In the wire feeder of a soldering robot, a roller is pressed against a driven wheel on its right, and must be able to back away by 0.6 mm for thicker wire. The arm that carries it swings on a fixed 4 mm pin, our datum, inside a plate with 10 mm of depth for it; the roller's axle, a shoulder screw with an M3 thread, stands 20 mm below the pin, and a spring 4.6 mm in diameter pushes to the right with 10 N, 47 mm below the pin. A wall 4 mm right of the pin's centre line stops the arm when no wire is in, and the plate ends 11 mm left of that line, where it must still hold the M8 x 0.75 thread of the spring's adjusting screw. Volume is 400 a year.

The distances set the force: 10 x 47 / 20 = 24 N at the roller. The arm bends most at the axle, with 10 x 27 = 270 N mm. In an 8 x 8 mm section with a 3 mm hole that is about 3 MPa, so aluminium 6061 milled from plate is plenty.

Its right side lies against the stop wall up to 15 mm below the pin, and leans back from there to the top. On the left, the lower end is cut back to a tail 4.5 mm wide. With 2 mm left for the swing, the plate keeps 8.5 mm of wall for the adjusting screw's thread; a full-width arm would leave 5 mm. Those 2 mm at the tail let the roller back off by 0.8 mm, and 0.6 mm is needed.

The right face leans back because the stop wall runs up past the pin. A face straight to the top would reach 1 mm above the pin's centre: at 0.6 mm it would turn 0.03 mm into the wall there, and the pin's play gives way by only 0.015 mm, so the arm would bind at about 0.3 mm. With 0.3 mm of lean at the top, the face stands 0.25 mm back at that height. The full swing takes 0.04 mm of it, and 0.21 mm stays clear. The rest of the face still meets the wall.

The pivot is reamed to 4.03 mm through the full 8 mm thickness, because the roller overhangs in front and tries to twist the arm. The axle hole is tapped M3.

CAD program (FreeCAD, mm):

```python
"""Feed lever."""

import math
import FreeCAD as App
import Part
from FreeCAD import Vector

PIVOT_BORE = 4.03
PIVOT_Y = 20
LEVER_LEN = 49
LEVER_W = 8
LEVER_TAIL = 4.5
LEVER_RELIEF = 0.3  # at the top of the right face, which would else turn into the stop wall


def rod(d, zs, at=(0, 0)):
    return Part.makeCylinder(d / 2, abs(zs[1] - zs[0]), Vector(at[0], at[1], min(zs)))


def outline(points, r=0):
    """A face through corners (x, y) or (x, y, radius); r rounds those that give none."""
    corners = [Vector(p[0], p[1], 0) for p in points]
    radii = [p[2] if len(p) > 2 else r for p in points]
    edges, ends = [], []
    for i, (corner, radius) in enumerate(zip(corners, radii)):
        if not radius:
            ends.append((corner, corner, None))
            continue
        back = (corners[i - 1] - corner).normalize()
        ahead = (corners[(i + 1) % len(corners)] - corner).normalize()
        half_angle = back.getAngle(ahead) / 2
        setback = radius / math.tan(half_angle)
        middle = corner + (back + ahead).normalize() * (radius / math.sin(half_angle) - radius)
        ends.append((corner + back * setback, corner + ahead * setback, middle))
    for i, (start, stop, middle) in enumerate(ends):
        if middle is not None:
            edges.append(Part.Arc(start, middle, stop).toShape())
        edges.append(Part.LineSegment(stop, ends[(i + 1) % len(ends)][0]).toShape())
    return Part.Face(Part.Wire(edges))


def prism(face, span):
    """Extrudes a face in (x, y) along Z."""
    return face.translated(Vector(0, 0, min(span))).extrude(Vector(0, 0, abs(span[1] - span[0])))


half, tail, end = LEVER_W / 2, LEVER_W / 2 - LEVER_TAIL, -LEVER_LEN - 2
part = prism(outline([(-half, half, 3), (-half, -33), (tail, -38, 3.2), (tail, end, 2), (half, end, 2), (half, -15), (half - LEVER_RELIEF, half, 3)]), (-LEVER_W, 0))
part = part.cut(rod(PIVOT_BORE, (-LEVER_W, 0)))
part = part.cut(rod(3, (-LEVER_W, 0), (0, -PIVOT_Y)))

result = part
Part.show(result)
```
